This is the fixed backbone of a swinging pneumatic arm, and every gram of it has to be swung; 200 are needed a year. With the swing axis as datum, its rear sits on a 120 mm wide plate with M6 screws 45 mm to each side, 70 mm below and 158 mm above; its front carries a size 15 ball rail on the centreline from 213 mm below to 647 mm above, with fifteen M4 screws at 60 mm pitch in 4.5 mm holes, and a cylinder bracket with M6 screws at 680 and 704 mm. Hose brackets must clamp at any height, 45 mm to either side of the centreline, stops must clamp at any height on the edge, by a jaw with a 4.7 mm thick tongue and guided by an 8 mm pin 45 mm from the centreline, each end is closed by a cap, and the rail's carriages bring in up to 80 N·m while the cylinder pushes on its bracket with 295 N.

Brackets that clamp anywhere ask for slots along the whole length, and low weight asks for a hollow section; an extrusion gives both. At 953 mm each, 200 arms use about 190 m a year. The 120 × 20 mm section in 6063 has roughly 900 mm² of metal, so the arm weighs about 2.3 kg, where a solid bar would weigh 6.2 kg.

Most walls are 1.8 mm. The middle chamber is only 10 mm wide, with 6 mm in front for the rail's M4 threads and 3.6 mm behind to bear the bracket's tightened screws. T-slots with an 8.2 mm neck run 45 mm to each side on both faces, and a groove in each edge gives the stops their grip, as the slot only guides their pin. Two ports in the section are tapped M5 at each end for the caps.

The rail threads are drilled and tapped in one set-up, each within a 0.2 mm zone, because an M4 screw has only 0.5 mm of play in the rail.

The part in build123d (millimetres):

```python
"""Arm profile. x = 0 is its front face and z = 0 its lower end, 227 mm below the swing axis; the heights in the constants put that axis at 548."""

from build123d import *

X = Vector(1, 0, 0)
Z = Vector(0, 0, 1)
CUT = Mode.SUBTRACT
DOWN = (Align.CENTER, Align.CENTER, Align.MAX)


def four(u, v):
    """The corners of a centred rectangular pattern."""
    return [(a * u / 2, b * v / 2) for a in (-1, 1) for b in (-1, 1)]


def pair(u):
    return (-u / 2, u / 2)


CORE = {3: 2.5, 4: 3.3, 5: 4.2, 6: 5, 8: 6.8, 10: 8.5}
CLEAR = {3: 3.4, 4: 4.5, 5: 5.5, 6: 6.6, 8: 9}
RAIL_PITCH = 60
Y_RAIL_Z, Y_RAIL_L = 765, 860


def rail_holes(length):
    count = (length - 20) // RAIL_PITCH + 1
    return [(k - (count - 1) / 2) * RAIL_PITCH for k in range(count)]


SLOT_NECK = 8.2
SLOT_LIP = 3.5
SLOT_W = 13
SLOT_DEPTH = 8.5
PROFILE_W, PROFILE_T, PROFILE_Z, SLOT_Y = 120, 20, (321, 1274), 45
PROFILE_PORTS = pair(65)
PORT_THREAD = 13
GROOVE_W = 5
GROOVE_DEPTH = 4
PROFILE_WALL = 1.8
BRACKET_SCREWS = (1228, 1252)


def seats(points, way):
    """Places on a face whose outward normal is way."""
    return [Plane(origin=tuple(p), z_dir=way).location for p in points]


def bore(points, way, d, depth, lead=0):
    """A flat-bottomed or through hole, with a lead-in chamfer if asked."""
    with Locations(*seats(points, way)):
        Cylinder(d / 2, depth, align=DOWN, mode=CUT)
        if lead:
            Cone(d / 2, d / 2 + lead, lead, align=DOWN, mode=CUT)


def profile_section():
    """The extrusion: four T-slots, an undercut groove in each edge, three chambers and two screw ports; thin walls keep the swing light."""
    wall, core, floor, rear = PROFILE_WALL, 10, 6, 2 * PROFILE_WALL
    inside, web, slots = PROFILE_T - 2 * wall, core / 2 + wall, [SLOT_Y + y for y in pair(SLOT_W + 2 * wall)]
    with BuildSketch() as section:
        with Locations((PROFILE_T / 2, 0)):
            RectangleRounded(PROFILE_T, PROFILE_W, 3)
            for low, top in ((web, slots[0]), (slots[1], PROFILE_W / 2 - 2.5)):
                with Locations(*[(0, y) for y in pair(low + top)]):
                    RectangleRounded(inside, top - low, 1.5, mode=CUT)
            with Locations(*[(0, y) for y in pair(PROFILE_W)]):
                Rectangle(GROOVE_W, 2 * GROOVE_DEPTH, mode=CUT)
            with Locations(*[(0, y) for y in PROFILE_PORTS]):
                RectangleRounded(9, 9.4, 3)
                Circle(CORE[5] / 2, mode=CUT)
            with Locations(((floor - rear) / 2, 0)):  # narrow and thick-walled, so that it bears the rail and the bracket's tightened screws
                RectangleRounded(PROFILE_T - floor - rear, core, 2, mode=CUT)
            with Locations(*four(PROFILE_T, 2 * SLOT_Y)):
                Rectangle(2 * SLOT_DEPTH, SLOT_NECK, mode=CUT)
            with Locations(*four(PROFILE_T - SLOT_LIP - SLOT_DEPTH, 2 * SLOT_Y)):
                RectangleRounded(SLOT_DEPTH - SLOT_LIP, SLOT_W, 0.5, mode=CUT)
    return section.sketch


RAIL_THREADS = [(0, 0, Y_RAIL_Z + z - PROFILE_Z[0]) for z in rail_holes(Y_RAIL_L)]

length = PROFILE_Z[1] - PROFILE_Z[0]
with BuildPart() as profile:
    extrude(profile_section(), length)
    bore(RAIL_THREADS, -X, 4, 7)
    bore([(0, 0, z - PROFILE_Z[0]) for z in BRACKET_SCREWS], -X, CLEAR[6], PROFILE_T)
    bore([(PROFILE_T / 2, y, 0) for y in PROFILE_PORTS], -Z, 5, PORT_THREAD)
    bore([(PROFILE_T / 2, y, length) for y in PROFILE_PORTS], Z, 5, PORT_THREAD)

result = profile.part
```
